We need the cushioning layer of a waist belt that carries a walking aid on each hip. Take the belt's outer face as datum: 216 mm deep, 330 mm wide, 80 mm corner radii, 70 mm high, with a 76 mm gap at the front and belt ends rounded at 16 mm.

Outside the pad lie 1 mm of mesh and, at the hips, a 1 mm plate. Inside it lies a 0.5 mm lining. A 25 mm tape folds over the whole edge. It must lap 8 mm onto each face, and all layers stop 2 mm inside the belt's outline to leave room for the fold.

Each hip unit twists against the belt with up to 3.1 N m, as 17 N up and down at two points about 180 mm apart. Expect sweat and hand washing. We build 5,000 belts a year, with one pad each.

The tape sets the thickness. Of its 25 mm, two laps take 16 mm, which leaves 9 mm for the stack. Mesh, plate and lining use 2.5 mm, so the pad may be 6.5 mm at most. I take 5 mm of foam, which leaves the sewer some slack.

The pad is one piece all round, so no joint lies against the waist. It is 66 mm high, with 14 mm end radii and 80 mm between its ends, which keeps it 2 mm inside the belt's outline everywhere.

Foam bends round the 80 mm corners by itself, so nothing needs forming. The blank is a flat strip about 846 mm long, cut on a steel-rule die. That tool is cheap enough for 5,000 a year and repeats the rounded ends exactly.

The model, in build123d:

```python
"""Belt pad."""

from itertools import pairwise
from math import asin, atan2, copysign, cos, dist, sin, tau
from build123d import *

BELT_DEPTH, BELT_WIDTH, BELT_CORNER = 216, 330, 80  # over the shell
BELT_HEIGHT, BELT_END_ROUND, BELT_GAP = 70, 16, 76  # the gap closes on a slim wearer
SHELL_T = 1
STIFFENER_T = 1
PAD_T = 5
LAYER_INSET = 2  # of the layers inside the binding
CORNER_X, CORNER_Y = BELT_DEPTH / 2 - BELT_CORNER, BELT_WIDTH / 2 - BELT_CORNER


def heading(angle):
    return Vector(cos(angle), sin(angle))


def left_of(angle):
    return Vector(-sin(angle), cos(angle))


def taut(posts):
    """A band drawn round posts (x, y, radius: + to the left, 0 at a plain end), as runs (start, heading, length, radius)."""
    heads = [atan2(b[1] - a[1], b[0] - a[0]) - asin((b[2] - a[2]) / dist(a[:2], b[:2])) for a, b in pairwise(posts)]
    runs = []
    for k, head in enumerate(heads):
        start, end = (Vector(x, y) - left_of(head) * r for x, y, r in posts[k : k + 2])
        if k:
            x, y, r = posts[k]
            turn = (head - heads[k - 1]) * copysign(1, r) % tau
            runs.append((Vector(x, y) - left_of(heads[k - 1]) * r, heads[k - 1], turn * abs(r), r))
        runs.append((start, head, (end - start).length, 0))
    return runs


def along(run, way, aside=0):
    """The point so far along a run, and so far to its left."""
    start, head, _, r = run
    if r:
        return start + left_of(head) * r + left_of(head + way / r) * (aside - r)
    return start + heading(head) * way + left_of(head) * aside


def band(runs, thickness, z=0):
    """The section of a band."""
    edges = []
    for aside in (-thickness / 2, thickness / 2):
        for run in runs:
            a, b, c = (along(run, run[2] * share, aside) + Vector(0, 0, z) for share in (0, 0.5, 1))
            edges.append(Edge.make_three_point_arc(a, b, c) if run[3] else Edge.make_line(a, c))
    for run, way in ((runs[0], 0), (runs[-1], runs[-1][2])):
        edges.append(Edge.make_line(*(along(run, way, aside) + Vector(0, 0, z) for aside in (-thickness / 2, thickness / 2))))
    return Face(Wire(edges))


def corner(rear, side, offset, way=1):
    """A corner of the belt as a post, for a band so far off the shell."""
    return (rear * CORNER_X, side * CORNER_Y, way * (BELT_CORNER + offset))


def belt_runs(offset, gap):
    front = -BELT_DEPTH / 2 - offset
    return taut([(front, -gap / 2, 0), *(corner(rear, side, offset) for rear, side in ((-1, -1), (1, -1), (1, 1), (-1, 1))), (front, gap / 2, 0)])


def layer_runs(depth, thickness):
    return belt_runs(-depth - thickness / 2, BELT_GAP + 2 * LAYER_INSET)


PAD_RUNS = layer_runs(SHELL_T + STIFFENER_T, PAD_T)
runs = PAD_RUNS
thickness = PAD_T
inset = LAYER_INSET

with BuildPart() as part:
    extrude(band(runs, thickness), BELT_HEIGHT / 2 - inset, both=True)
    ends = [e for e in part.edges().filter_by(Axis.X) if abs(e.center().Y) < CORNER_Y and e.center().X < 0]
    fillet(ends, BELT_END_ROUND - inset)

result = part.part
```
